In a 34 kg benchtop reader, four posts carry the deck on which the plate stage and the optical head stand. The covers carry none of this.
- Each post stands between a steel floor, whose top is 11 mm above the bench, and the deck's underside at 170 mm.
- On the post's axis an M5 screw comes up through foot and floor, and another comes down through the deck. Each reaches 10 mm into the post.
- The deck must lie level and must not sway when the stage starts and stops.
- The edge of a sheet bracket passes 11 mm from the axis of the rear posts.
- The instrument ships by courier and may lie on its side. At rest a post then takes about 34 x 9.81 / 4 = 83 N sideways.
- Number needed: 800 a year.

Standing upright, 83 N is nothing for a metal bar. The case that matters is the instrument on its side, when each post is bent between floor and deck with 83 x 159 / 2 = 6600 N mm at either end.

I use 20 mm round bar of 6061, the stock size that still passes the bracket, with 1 mm to spare. The bending stress is 6600 / 785 = 8 MPa. The broad end face matters more: it tips about its rim, 9.5 mm from the screw's axis, so the screw is pulled with 6600 / 9.5 = 695 N. A 10 mm bar would more than double that.

These are loads at rest. A fall in the parcel multiplies them: at 12 g the screw is pulled with 12 x 695 = 8300 N, more than the 8200 N proof load of an M5 screw of class 8.8. Ordinary foam packing still lets about 40 g through, which would pull the screw with 40 x 695 = 27 800 N, so the posts as drawn don't stand a fall on the side. The deck needs crossed braces down to the floor, one pair at the front and one at the rear, to take this load off the posts: 34 x 9.81 x 40 / 2 = 6700 N sideways on each pair. A drop test of the packed instrument must then prove them.

The length is 170 - 11 = 159 mm. Sawn pieces are faced on the lathe at both ends, which makes the ends square and the four lengths equal, so the deck lies level.

Each end has an M5 thread 13 mm deep, so the screws' 10 mm never reach its bottom. The edges have 0.5 mm chamfers, and the posts stay bare.

CAD program (build123d, mm):

```python
"""Post, drawn upright. z = 0 is its lower end, on the floor's top, 11 mm above the bench."""

from build123d import *

FOOT_H = 9
BASE_T = 2
FLOOR = FOOT_H + BASE_T
DECK_LOW = 170
UP = (Align.CENTER, Align.CENTER, Align.MIN)
PITCH = {3: 0.5, 4: 0.7, 5: 0.8, 6: 0.75, 8: 1.25, 12: 1}  # M6 and M12 have fine pitches here
WAYS = {"+z": (0, 0, 0), "-z": (180, 0, 0), "+x": (0, 90, 0), "-x": (0, -90, 0), "+y": (-90, 0, 0), "-y": (90, 0, 0)}


def at(x, y, z, way="+z", turn=0):
    """A place whose z axis points that way."""
    return Location((x, y, z), WAYS[way]) * Rot(0, 0, turn)


def rods(places, d, length):
    """Cylinders that run in from each place, against its z axis."""
    return [place * Solid.make_cylinder(d / 2, length, Plane.XY.offset(-length)) for place in places]


def drilled(places, d, depth):
    """Blind holes that end in the drill's point."""
    point = Solid.make_cone(0, d / 2, 0.3 * d, Plane.XY.offset(-depth - 0.3 * d))
    return rods(places, d, depth) + [place * point for place in places]


def tapped(places, d, depth):
    """Blind threads, drilled three pitches deeper."""
    return rods(places, d, depth) + drilled(places, round(d - PITCH[d], 1), depth + 3 * PITCH[d])


def cut(*tools):
    for tool in tools:
        add(tool, mode=Mode.SUBTRACT)


height = DECK_LOW - FLOOR
with BuildPart() as post:
    Cylinder(10, height, align=UP)
    chamfer(post.edges().filter_by(GeomType.CIRCLE), 0.5)
    cut(tapped([at(0, 0, height), at(0, 0, 0, "-z")], 5, 13))

result = post.part
```
